Inside a delivery robot's base, a shelf carries the electronics and joins four posts that are already bolted down when it is put on. From the middle of the four posts, in mm, x right and y forward, the posts' 12.8 spigots stand at (±128, ±86), and two shock absorbers push up through M5 lugs at (±122.9, −23 and 3) with 300 N each. M3 screws hold a computer (±70, −178 and −114), a lidar 50 square (±20, 158 and 198), two panels (−64, −29.5, −4.5 and 64, all at −222) and a battery plug (−68 and −22, −17), whose 28 × 13 nose floats 2 each way about (−45, −17). Circuit boards stand on M3 standoffs at (±70, 1 and 75) and (±60, −79 and −33), and cables pass in 28 mm grommets at (−45, −10 and 25, 110) and (±112, −190); 300 are needed yearly, for dry rooms.

This is a flat piece with many holes, so it is laser cut. S235 at 3.04 mm takes M3 threads of six turns and pressed-in standoffs, and zinc plating protects it.

Four bolted posts never match four close holes. Only the rear left hole is close, at 13.1 mm. The rear right one is a slot 1 mm longer, which fixes the angle, and the two front holes are 1 mm wider. The plate then drops on without loosening anything.

The plug's opening is 33 × 18 mm. That leaves 2.5 mm round the nose, more than its float, so the nose never rests on the edge.

The outline is 292 mm wide, 18 mm past the posts' centres. In front it narrows to a tongue of 66 mm that carries only the lidar. Each shock absorber pushes with 300 N, 23 mm from a side edge and between posts 172 mm apart, so the edge takes most of it. The moment is 300 × 76 × 96 / 172 = 12.7 N m. If a strip of 46 mm along the edge, less a 5.5 mm screw hole, carried that alone, it would bend to about 204 MPa. S235 yields at 235 MPa, and the rest of the plate helps.

The part in FreeCAD (millimetres):

```python
"""Middle plate."""

import math

import FreeCAD as App
import Part
from FreeCAD import Vector

PLATE = 3.04
CLEAR = {3: 3.4, 4: 4.5, 5: 5.5, 6: 6.6, 8: 9, 10: 11}  # clearance holes
CARRIER_X = 128
CARRIER_W = 26
SHOCK_Y = -10
LUG_W = 15.875
LUG_PITCH = 26
LUG_SCREW = 5
POST_Y = 86
POST_SPIGOT_D = 12.8
POST_FLOAT = 1  # only the rear left post locates the middle plate; the rear right one stands in a slot, and the front ones in wide holes
MID_W, MID_REAR_Y, MID_FRONT_Y, TONGUE_W = 292, -236, 130, 66
PLUG_X = -45
PLUG_Y = -17
PLUG_W = 28
PLUG_L = 13
PLUG_PITCH = 46
PLUG_ROOM = 2.5
COMPUTER_Y = -146
COMPUTER_PITCH_X = 140
COMPUTER_PITCH_Y = 64
GROMMET_HOLE = 28
GROMMET_Y = 110
GROMMETS = [(-45, GROMMET_Y), (-10, GROMMET_Y), (25, GROMMET_Y), (-112, -190), (112, -190)]
BOARD_MARGIN = 5
STANDOFF_HOLE = 4.2  # M3 self-clinching standoff
POWER_W, POWER_L, POWER_Y = 150, 84, 38
CONTROL_W, CONTROL_L, CONTROL_Y = 130, 56, -56
FIT = 0.3  # play of a post's spigot in its close hole
LIDAR_Y = 178
LIDAR_W = 50
LIDAR_PITCH = 40
DIVIDER_X, DIVIDER_T, BAY_PLAY = -17, 3, 1
PANEL_X = 74
PANEL_SCREW_Y = -222
SIDES = (-1, 1)


def grid(x, y, middle_y=0):
    """Four places, x and y to each side of the middle."""
    return [(i * x, middle_y + j * y) for j in SIDES for i in SIDES]


def both_sides(half):
    """The corners of a right half, followed by their mirror images."""
    return half + [(-c[0], *c[1:]) for c in reversed(half)]


def rounded_outline(corners):
    """A face through corners (u, v, radius)."""
    points = [Vector(u, v, 0) for u, v, radius in corners]
    arcs = []
    for i, corner in enumerate(points):
        radius = corners[i][2]
        before = (points[i - 1] - corner).normalize()
        after = (points[(i + 1) % len(points)] - corner).normalize()
        half_angle = before.getAngle(after) / 2
        reach = radius / math.tan(half_angle)
        middle = corner + (before + after).normalize() * (radius / math.sin(half_angle) - radius)
        arcs.append((corner + before * reach, middle, corner + after * reach))
    edges = []
    for i, (start, middle, end) in enumerate(arcs):
        edges.append(Part.LineSegment(arcs[i - 1][2], start).toShape())
        edges.append(Part.Arc(start, middle, end).toShape())
    return Part.Face(Part.Wire(edges))


def slot(x, y, length, width):
    """A face with round ends, along x."""
    r = width / 2
    c = (length - width) / 2
    return Part.Face(Part.Wire([
        Part.LineSegment(Vector(x - c, y - r, 0), Vector(x + c, y - r, 0)).toShape(),
        Part.Arc(Vector(x + c, y - r, 0), Vector(x + c + r, y, 0), Vector(x + c, y + r, 0)).toShape(),
        Part.LineSegment(Vector(x + c, y + r, 0), Vector(x - c, y + r, 0)).toShape(),
        Part.Arc(Vector(x - c, y + r, 0), Vector(x - c - r, y, 0), Vector(x - c, y - r, 0)).toShape(),
    ]))


POSTS = grid(CARRIER_X, POST_Y)  # rear left, rear right, front left, front right
COMPUTER_HOLES = grid(COMPUTER_PITCH_X / 2, COMPUTER_PITCH_Y / 2, COMPUTER_Y)
LIDAR_HOLES = grid(LIDAR_PITCH / 2, LIDAR_PITCH / 2, LIDAR_Y)
LUG_X = CARRIER_X - (CARRIER_W - LUG_W) / 2
LUG_HOLES = grid(LUG_X, LUG_PITCH / 2, SHOCK_Y)
PLUG_HOLES = [(PLUG_X + side * PLUG_PITCH / 2, PLUG_Y) for side in SIDES]
BOARD_HOLES = grid(POWER_W / 2 - BOARD_MARGIN, POWER_L / 2 - BOARD_MARGIN, POWER_Y) + grid(CONTROL_W / 2 - BOARD_MARGIN, CONTROL_L / 2 - BOARD_MARGIN, CONTROL_Y)
SWITCH_PANEL_X, SOCKET_PANEL_X = (-PANEL_X, DIVIDER_X - DIVIDER_T / 2 - BAY_PLAY), (DIVIDER_X + DIVIDER_T / 2 + BAY_PLAY, PANEL_X)
PANEL_HOLES = [(x, PANEL_SCREW_Y) for left, right in (SWITCH_PANEL_X, SOCKET_PANEL_X) for x in (left + 10, right - 10)]

close = POST_SPIGOT_D + FIT
up = Vector(0, 0, PLATE)
plate = rounded_outline(both_sides([(MID_W / 2, MID_REAR_Y, 30), (MID_W / 2, POST_Y + 18, 10), (PANEL_X, MID_FRONT_Y, 10), (TONGUE_W / 2, MID_FRONT_Y, 8), (TONGUE_W / 2, LIDAR_Y + LIDAR_W / 2 + 3, 5)])).extrude(up)

plug_x, plug_y = PLUG_W / 2 + PLUG_ROOM, PLUG_L / 2 + PLUG_ROOM
plug_opening = rounded_outline([(PLUG_X + i * plug_x, PLUG_Y + j * plug_y, 2) for i, j in ((-1, -1), (1, -1), (1, 1), (-1, 1))])
openings = [plug_opening.extrude(up), slot(*POSTS[1], close + POST_FLOAT, close).extrude(up)]
for places, d in ((POSTS[:1], close), (POSTS[2:], close + POST_FLOAT), (LUG_HOLES, CLEAR[LUG_SCREW]), (GROMMETS, GROMMET_HOLE),
                  (COMPUTER_HOLES + PANEL_HOLES + LIDAR_HOLES + PLUG_HOLES, 3), (BOARD_HOLES, STANDOFF_HOLE)):
    for x, y in places:
        openings.append(Part.makeCylinder(d / 2, PLATE, Vector(x, y, 0)))

result = plate.cut(openings)
Part.show(result)
```
